Design the screw that shuts a small diaphragm valve. It works dry, outside the gas, in a stainless bonnet. Heights are from the bonnet's lower face, with the valve open.

A plastic button, 9.9 mm across and 4 mm thick, has its top at 4.6 mm, and your piece must carry and centre it. The bonnet has a 13 mm pocket with its roof at 6.6 mm, which must stop the piece when the valve is opened. An M10×1 thread follows, up to 27.2 mm. The knob's brass insert, also M10×1, sits from 27.9 to 37.9 mm, with a 5 mm lock nut on top.

Shutting takes 0.55 mm of travel and up to 700 N. A hand may put 5 N m on the knob. While the knob is being locked, the piece must be held from the top. Yearly need: 1,200.

The 1 mm pitch shuts the valve in just over half a turn. The head is 12.9 mm across and 5 mm long, and its shoulder meets the pocket's roof to stop the opening. A recess 10 mm wide and 3 mm deep holds the button and leaves it 1 mm proud.

A relief, 8.5 mm across and 2 mm long, lets the thread finish cleanly behind the head. It is the weakest section: 700 N makes 12 MPa there, and 5 N m of twist makes 41 MPa.

The stem is 42.3 mm long and ends 1 mm above the lock nut. A slot, 1.5 mm wide and 2 mm deep, lets a screwdriver hold it while the nut is tightened.

It is turned from free-cutting 303. Silver plating keeps the dry thread from galling in the bonnet.

The model, in build123d:

```python
"""Valve stem; z = 0 is its lower face, 1.6 mm above the bonnet's lower face with the valve open."""

from build123d import *

EDGE = 0.3  # broken edges
TOWER_TOP = 91
SCREW = 10
FINE = 1
SCREW_RELIEF = 2
TRAVEL = 8
SLOT, SLOT_DEEP = 1.5, 2  # a screwdriver holds the stem while its knob is set and locked
INSERT_Z = TOWER_TOP + TRAVEL
KNOB_Z = 68.5
KNOB_LONG = 50.5
INSERT_LONG = 10
INSERT_FLANGE_THICK = 1.5
LOCK_THICK = 5
KNOB_WEB_Z = INSERT_Z + INSERT_FLANGE_THICK - KNOB_Z
WEB_DEEP = KNOB_LONG - KNOB_WEB_Z
OVER_INSERT = INSERT_LONG + LOCK_THICK + 1
LIP_Z = 21
DOME = 0.6
DOME_THICK = 0.14
VALVE_BUTTON, VALVE_BUTTON_THICK, STEM_HEAD, STEM_HEAD_LONG, STEM_RECESS = 10, 4, 13, 5, 3
VALVE_KNOB_Z = 43
VALVE_KNOB_LONG = 26
VALVE_INSERT_Z = VALVE_KNOB_Z + VALVE_KNOB_LONG - WEB_DEEP - INSERT_FLANGE_THICK
VALVE_BONNET_Z = LIP_Z + DOME_THICK
VALVE_BUTTON_Z = VALVE_BONNET_Z + DOME
STEM_Z = VALVE_BUTTON_Z + VALVE_BUTTON_THICK - STEM_RECESS
STEM_LONG = VALVE_INSERT_Z + OVER_INSERT - STEM_Z


def rod(d, z0, z1, mode=Mode.ADD):
    with Locations((0, 0, (z0 + z1) / 2)):
        Cylinder(d / 2, abs(z1 - z0), mode=mode)


def bore(d, z0, z1):
    rod(d, z0, z1, Mode.SUBTRACT)


def rounds(piece, *circles):
    """The round edges on the axis that are given as (diameter, height)."""
    edges = piece.edges().filter_by(GeomType.CIRCLE)
    return [e for e in edges for d, z in circles if abs(2 * e.radius - d) < 1e-3 and (e.arc_center - (0, 0, z)).length < 1e-3]


def bevel(piece, size, *circles):
    chamfer(rounds(piece, *circles), size)


def driver_slot(top):
    with Locations((0, 0, top)):
        Box(2 * SCREW, SLOT, 2 * SLOT_DEEP, mode=Mode.SUBTRACT)


with BuildPart() as stem:
    rod(STEM_HEAD - 0.1, 0, STEM_HEAD_LONG)
    rod(SCREW - 1.5 * FINE, STEM_HEAD_LONG, STEM_HEAD_LONG + SCREW_RELIEF)
    rod(SCREW, STEM_HEAD_LONG + SCREW_RELIEF, STEM_LONG)
    bore(VALVE_BUTTON, 0, STEM_RECESS)
    bevel(stem, 0.6, (SCREW, STEM_LONG))
    bevel(stem, EDGE, (STEM_HEAD - 0.1, STEM_HEAD_LONG))
    driver_slot(STEM_LONG)

result = stem.part
```
